A 4 kg battery slides into our robot's torso from behind and needs a shelf to run on. The shelf also braces the torso's front and back plates, which stand 108 mm apart.

Take x from the middle, y backward from the front plate's inner face and z from the underside of the battery's runners, in mm. The runners lie at x ±61 to ±69, from y 10 to 107. Both plates have holes for M4 × 10 screws at x 0 and ±70, z −4; the plates are 4 thick.

Leads from the hollow waist joint below arch up to the level of the runners, between x ±45 and y 40 to 70, and must stay free. Two clips for leads hang under the shelf on M3 screws at (70, 38) and (−70, 22).

Allow for ten times the battery's weight when the robot falls. We make 100 robots a year.

The leads need the middle open, so the shelf is a frame: 160 × 108 × 8 mm with a window of 120 × 84. The end bars are 20 mm wide and carry the runners.

In a fall each bar takes 4 × 9.81 × 10 / 2 = 196 N. Over a 108 mm span that is at most 5.3 N m, or about 25 MPa in a 20 × 8 section, so plain 6061-T6 is enough.

The front and rear bars are 12 mm deep because the M4 threads enter them edgewise. The screws reach 6 mm in and the drill about 9, which still leaves metal before the window. Eight millimetres of height puts these threads in the middle of the edge.

The frame is milled from both faces and anodised. The window's corners have an 8 mm radius, which a 12 mm cutter sweeps easily. Two M3 threads go right through for the clips.

The model, in CadQuery:

```python
"""Battery shelf. Here the front plate's inner face is y = -50, and the underside of the battery's runners is z = 86."""

import cadquery as cq

PITCH = 0.7  # coarse, M4

FRONT_IN = -50
BACK_IN = 58
PLATE = 4
SHELF_Z = 78
SHELF_SPOTS = [(x, SHELF_Z + 4) for x in (-70, 0, 70)]
CLIP_SPOTS = [(70, -12), (-70, -28)]  # the legs' feeds, under the shelf


def tapped(size, length, grip):
    """A thread at the major diameter, blind with the tap drill's run-out; its mouth is at the origin and it runs along -y."""
    major = size / 2
    core, end = major - PITCH / 2, grip - length - 1.5 * PITCH
    floor = end - 2 * PITCH
    return (
        cq.Workplane("XY")
        .polyline([(0, 0), (major, 0), (major, end), (core, end), (core, floor), (0, floor - 0.36 * core)])
        .close()
        .revolve(360, (0, 0), (0, 1))
    )


depth = BACK_IN - FRONT_IN
middle = (0, (FRONT_IN + BACK_IN) / 2, SHELF_Z)

window = (
    cq.Workplane("XY", origin=middle)
    .box(120, depth - 24, 8, centered=(True, True, False))
    .edges("|Z")
    .fillet(8)
)
shelf = (
    cq.Workplane("XY", origin=middle)
    .box(160, depth, 8, centered=(True, True, False))
    .cut(window)
)

back_thread = tapped(4, 10, PLATE)
front_thread = back_thread.mirror("XZ")
for x, z in SHELF_SPOTS:
    shelf = shelf.cut(back_thread.translate((x, BACK_IN, z)))
    shelf = shelf.cut(front_thread.translate((x, FRONT_IN, z)))

clip_threads = (
    cq.Workplane("XY", origin=(0, 0, SHELF_Z))
    .pushPoints(CLIP_SPOTS)
    .circle(3 / 2)
    .extrude(8)
)
shelf = shelf.cut(clip_threads)

result = shelf
```
